Granite can't hold a thread, so this part provides one for an M12 screw wherever something is fixed to the base of a wafer stage: sixteen under two guide rails and twelve in the front face for the buyer's equipment, 336 a year in all. The screw enters 22 mm from the stone's face, above which nothing may stand, and the nearest edge of the stone is 45.5 mm from the screw's axis. When a buffer stops a runaway gantry it pushes one rail along with 5.4 kN, which the friction under eight screws must hold, so each pulls with at least 5400 / 8 / 0.15 = 4.5 kN; the part stays in for good, in a clean room where faces are wiped with alcohol.

The insert is bonded in with epoxy, which is weaker than the steel and so sets the size. A plug 26 mm across and 37 mm long offers 3000 mm² of wall, and 4.5 kN loads that with 1.5 MPa. Epoxy bears several times as much, which leaves room for tighter screws. About 32 mm of stone remains to the nearest edge.

Two ring grooves, 3 mm wide and 1 mm deep, fill with epoxy. The plug then can't slide out even where the bond to the steel lets go.

The thread is 25 mm deep, 3 mm more than the screw uses. The hole is blind, with about 5 mm of metal behind the drill's point, so no epoxy can rise into the thread.

A rusted insert could not be replaced, hence stainless 316. The rails' screws are stainless as well and could seize in it for good, so their threads get anti-seize paste before they go in, and are tightened with less torque than dry ones. It is turned from bar in one chucking, which keeps thread and outside in line, and a 1 mm chamfer leads it into its hole.

That hole is 38 mm deep. Any epoxy under a plug just as long would lift it above the stone's face, so this one is 1 mm shorter. It is held 0.2 mm below the face until the epoxy has set, which leaves 0.8 mm under it for the epoxy.

CAD program (build123d, mm):

```python
"""Insert M12."""

import math
from build123d import *

HANGING = (Align.CENTER, Align.CENTER, Align.MAX)
INSERTS = {6: (14, 22, 14), 8: (20, 28, 17), 12: (26, 38, 25), 16: (32, 50, 35), 30: (65, 80, 62)}  # thread: diameter, length of the hole in the stone, depth of thread
INSERT_KEYS, INSERT_KEY_W, INSERT_KEY_T = (0.4, 0.7), 3, 1  # grooves for the epoxy, at shares of the length
INSERT_ROOM = 1  # an insert is so much shorter than its hole: 0.2 below the stone's face, the rest for epoxy under it
METRIC = {3: (0.5, 3.4, 5.5, 6.5, 2.5), 4: (0.7, 4.5, 7, 8, 3), 5: (0.8, 5.5, 8.5, 10, 4), 6: (1, 6.6, 10, 11, 5),
          8: (1.25, 9, 13, 15, 6), 10: (1.5, 11, 16, 18, 8), 12: (1.75, 13.5, 18, 20, 10), 16: (2, 18, 24, 28, 14), 30: (3.5, 33, 45, 48, 22)}
POINT, LEAD_IN = 0.5 / math.tan(math.radians(59)), 1  # a 118 degree drill's point, in diameters; chamfer of turned ends


def bore(places, d, depth):
    with Locations(*places):
        Cylinder(d / 2, depth, align=HANGING, mode=Mode.SUBTRACT)


def drill(places, d, depth):
    """A blind hole that ends in the drill's point."""
    section = Face(Wire.make_polygon([(0, 0, 0), (d / 2, 0, 0), (d / 2, 0, -depth), (0, 0, -depth - POINT * d)]))
    with Locations(*places):
        add(Solid.revolve(section, 360, Axis.Z), mode=Mode.SUBTRACT)


def core(d, pitch=None):
    """The tapping drill."""
    return math.ceil(round(10 * (d - (pitch or METRIC[d][0])), 3)) / 10


def run_on(d, depth):
    return depth + math.ceil(2 * METRIC[d][0])


thread = 12

d, length, depth = INSERTS[thread]
with BuildPart() as part:
    Cylinder(d / 2, length - INSERT_ROOM, align=HANGING)
    chamfer(part.edges().sort_by(Axis.Z)[0], LEAD_IN)
    with BuildSketch(Plane.XZ), Locations(*[(d / 2, -round(share * length)) for share in INSERT_KEYS]):
        Rectangle(2 * INSERT_KEY_T, INSERT_KEY_W)
    revolve(axis=Axis.Z, mode=Mode.SUBTRACT)
    bore([Location()], thread, depth)
    (drill if core(thread) <= 25 else bore)([Location()], core(thread), run_on(thread, depth))

result = part.part
```
